- Needed: 1,000 a year. This piece fixes a camera with a long lens to a machine bracket.
- Datum: the piece's front edge and the camera's flat face, 29 mm wide.
- The camera offers M3 threads at x = 3.5, y ±11 (usable depth 6.3 mm) and at x = 28, y = 0 (3.8 mm).
- The bracket is flat and may cover the whole piece. Its screws are M6 at x = 7.5 and 36, and 1/4-20 at x = 18, all on the centre line.
- Height available above the camera: 13 mm.
- Load: 50 N up, down or sideways on the lens rim, 144.5 mm ahead of the front edge. The front pair of M3 screws must be able to take it alone.
- Indoors, dry.

The bracket lies flat on top, so no screw head may stand proud. The centre bar is 8 mm thick and 15 mm wide, which gives the M6 and 1/4-20 screws 8 mm of thread. At the front, two ears reach out to the M3 pair. They are 4.5 mm thick, so a 3 mm cap head ends 0.5 mm below the bracket, and an M3 x 10 screw enters the camera by 5.5 mm.

When the rim is pushed toward the plate, the camera tips about the front edge, 3.5 mm from the screws: 50 x 144.5 / 3.5 = 2,060 N, half on each ear. With a 3.5 mm arm to the bar and a root at least 9 mm long, the ear sees about 120 MPa. Aluminium 6061-T6 yields at 275 MPa.

When the rim is pushed sideways, the camera twists about the front pair, which sits 148 mm behind the push and 22 mm apart: 50 x 148 / 22 = 336 N across each screw. Even without friction under the plate, that is about 67 MPa of shear on an M3 thread's 5.03 mm², which a steel screw bears easily.

The third screw sits in a 6 mm counterbore, 6 mm deep, over a 2 mm floor. The plate is milled from the top, then faced on its seat, and anodised.

CAD program (CadQuery, mm):

```python
"""Tripod plate."""

import cadquery as cq

EDGE, LEAD = 0.2, 0.3  # broken edges, lead-in chamfers
SIDE = 29
HALF = SIDE / 2
CLEAR = {1.6: 1.8, 2: 2.2, 2.5: 2.7, 3: 3.4}  # clearance holes
PLATE_L = 41.5
PLATE_W = 15
PLATE_T = 8
EAR_T = 4.5
EAR_SCREW_X, EAR_SCREW_Y, MID_SCREW_X = 3.5, 11, 28
PLATE_THREADS = [(7.5, 6, 1), (18, 6.35, 1.27), (36, 6, 1)]  # x, diameter, pitch: M6, 1/4-20 UNC tripod thread, M6
MID_BORE_D, MID_BORE_DEPTH, PLATE_CORNER = 6, 6, 1.5


def both_sides(corners):
    """An outline from its corners (u, v) on the +v side."""
    return corners + [(u, -v) for u, v in reversed(corners)]


PLATE_FOOT = both_sides([(0, HALF), (6.2, HALF), (9, PLATE_W / 2), (PLATE_L, PLATE_W / 2)])

foot = (
    cq.Workplane("XY")
    .polyline(PLATE_FOOT)
    .close()
    .extrude(EAR_T)
    .edges("|Z exc (>X or >Y or <Y)")
    .fillet(6)
    .edges("|Z and >X")
    .fillet(PLATE_CORNER)
    .edges("|Z and (>Y or <Y)")
    .fillet(3.3)
)

bar = (
    cq.Workplane("XY")
    .box(PLATE_L, PLATE_W, PLATE_T, centered=(False, True, False))
    .edges("|Z")
    .fillet(PLATE_CORNER)
    .faces(">Z")
    .edges()
    .chamfer(LEAD)
)

plate = foot.union(bar)
for x, d, _ in PLATE_THREADS:
    plate = (
        plate.faces(">Z")
        .workplane(origin=(x, 0, PLATE_T))
        .cskHole(d, d + 2 * EDGE, 90)
    )
plate = (
    plate.faces(">Z")
    .workplane(origin=(MID_SCREW_X, 0, PLATE_T))
    .cboreHole(CLEAR[3], MID_BORE_D, MID_BORE_DEPTH)
)
plate = (
    plate.faces(">Z")
    .workplane(origin=(0, 0, PLATE_T))
    .pushPoints([(EAR_SCREW_X, EAR_SCREW_Y), (EAR_SCREW_X, -EAR_SCREW_Y)])
    .hole(CLEAR[3])
)

result = plate
```
